A direct-drive drone motor needs a shaft that carries its bell and propeller at 30,000 rpm, outdoors, 4,800 a year. From the top face of the upper bearing, upward positive, two bearings of 4 mm bore (inner rings 5.6 mm across) reach down to −11 mm, with a 0.3 mm shim and a 1 mm O-ring below them; the bell, bored 5.5 mm, stands from 1.4 to 4.9 mm, followed by a propeller hub 7 mm high with a 5.05 mm bore and an M5 lock nut 6.3 mm high. Thrust pulls the shaft up with 15.5 N, the bell must not slip when the nut is turned, the arm's face lies at −13.6 mm, and the rotor must come out upward after release from below through a 6.5 mm hole.

A propeller strike tries to bend the shaft at the upper bearing, where it is only 4 mm thick. I use 420 stainless steel, which resists rust and hardens to 34 HRC, for a yield near 850 MPa. It is turned and threaded first, and journal and bell seat are ground after hardening.

The journal is 3.99 mm, a slip fit, so the rotor lifts out. A 5.4 mm step rests on the upper inner ring only. Above it a 6.5 mm collar stops the bell, whose seat is 5.53 mm for a tight press. A sharp corner between journal and step would gather stress just where a strike bends the shaft, and a grinding wheel can't leave one. So that corner has a radius of 0.1 mm, which clears the bearing's 0.15 mm chamfer. The corner between collar and bell seat, ground too, has the same radius, which clears the 0.3 mm chamfer of the bell's bore.

The last 14 mm are 5 mm thick. The M5 thread covers the top 8 mm and begins 1 mm inside the propeller hub, so the nut can always clamp. A 2 mm hole in the tip saves 0.2 g.

The lower end has an M2.5 thread 5 mm deep. Its screw squeezes the O-ring to 0.8 mm, which takes up play, and carries the thrust.

The model, in FreeCAD:

```python
"""Motor shaft. Heights run upward from the arm's face, 13.6 mm below the top face of the upper bearing."""

import FreeCAD as App
import Part
from FreeCAD import Vector

DRILL_PAST = 1.5
TUBE_TOP = 13.6
BEARING_ID = 4
PROP_SEAT = 18.5
JOURNAL_PLAY = 0.01
JOURNAL_D = BEARING_ID - JOURNAL_PLAY  # a slip fit, so that the bell comes off by its end screw
HUB_Z = 15
BELL_BORE = 5.5
BELL_GRIP = 0.03  # a force fit in the reamed bore, which keeps the shaft from turning with the propeller's lock nut
SHAFT_END, SHAFT_TOP, COLLAR_D, COLLAR_Z, STEP_D, PROP_D, THREAD_Z, TIP_BORE = 1.5, 32.5, 6.5, 14, 5.4, 5, 24.5, 2  # standard 5 mm propeller shaft with M5
END_THREAD = 2.5
END_TAP = 5
CORNER_R = 0.1  # in both ground corners; it clears the chamfers of the bearing and of the bell's bore


def section(points):
    """A half section (radius, height), to revolve about z."""
    corners = [Vector(r, 0, z) for r, z in points]
    return Part.Face(Part.makePolygon(corners + corners[:1]))


def shaft_section():
    """The outside, from the lower end up."""
    journal, seat, prop = JOURNAL_D / 2, (BELL_BORE + BELL_GRIP) / 2, PROP_D / 2
    return [(journal - 0.3, SHAFT_END), (journal, SHAFT_END + 0.3), (journal, TUBE_TOP), (STEP_D / 2, TUBE_TOP), (STEP_D / 2, COLLAR_Z), (COLLAR_D / 2, COLLAR_Z), (COLLAR_D / 2, HUB_Z),
            (seat, HUB_Z), (seat, PROP_SEAT - 0.6), (prop, PROP_SEAT - 0.1), (prop, SHAFT_TOP - 0.6), (prop - 0.6, SHAFT_TOP)]


shaft = section([(0, SHAFT_END), *shaft_section(), (0, SHAFT_TOP)]).revolve(Vector(0, 0, 0), Vector(0, 0, 1), 360)
circles = [e for e in shaft.Edges if isinstance(e.Curve, Part.Circle)]
corners = [min((e for e in circles if abs(e.Curve.Center.z - z) < 0.01), key=lambda e: e.Curve.Radius) for z in (TUBE_TOP, HUB_Z)]
shaft = shaft.makeFillet(CORNER_R, corners)  # journal to step, collar to bell seat

shaft = shaft.cut(Part.makeCylinder(TIP_BORE / 2, SHAFT_TOP - THREAD_Z, Vector(0, 0, THREAD_Z)))
shaft = shaft.cut(Part.makeCylinder(END_THREAD / 2, END_TAP, Vector(0, 0, SHAFT_END)))  # M2.5
shaft = shaft.cut(Part.makeCylinder(2.05 / 2, END_TAP + DRILL_PAST, Vector(0, 0, SHAFT_END)))

result = shaft
Part.show(result)
```
